This is the axle of the idler that presses welding wire into a drive roll. The idler is simply a ball bearing, held on one side of a sprung arm.

- Bearing: 608, bore 8 mm, 7 mm wide. Its inner ring is 12.5 mm across, and only that ring may be touched.
- The arm has a boss against the bearing's inner ring, with a hole 7.97 mm in diameter and 8 mm deep, open at both ends.
- The pin must not protrude from the arm's far side.
- Load: 500 N across the bearing with the spring screwed solid.
- The bearing must not creep off or turn on its axle.
- Metal dust, damp.
- One per feeder, 30 feeders a year.

A headed pin pressed through the bearing into the arm needs no thread and no nut. The shank is 8.005 mm: 0.035 mm over the arm's hole, which holds it, and a light press in the bearing, so the inner ring doesn't creep.

The head is 12 mm across and 2.5 mm thick. It holds the inner ring against the arm's boss, and being just under that ring's 12.5 mm it can't rub on the outer one. Bearing and hole take up 15 mm together; a 14.5 mm shank stays half a millimetre inside the arm.

The load acts 3.5 mm from the boss, so bending is 500 × 3.5 = 1.75 N m, or 35 MPa in an 8 mm round. Hardening isn't needed, because nothing slides on the pin. I turn it from 303 stainless, with a 0.5 mm chamfer to start it in the bore.

The model, in CadQuery:

```python
"""Roll pin."""

import cadquery as cq

head = cq.Workplane("XY").circle(12 / 2).extrude(2.5).edges(">Z").chamfer(0.5)

pin = (
    cq.Workplane("XY")
    .circle(8.005 / 2)
    .extrude(-14.5)
    .edges("<Z")
    .chamfer(0.5)
    .union(head)
)

result = pin
```
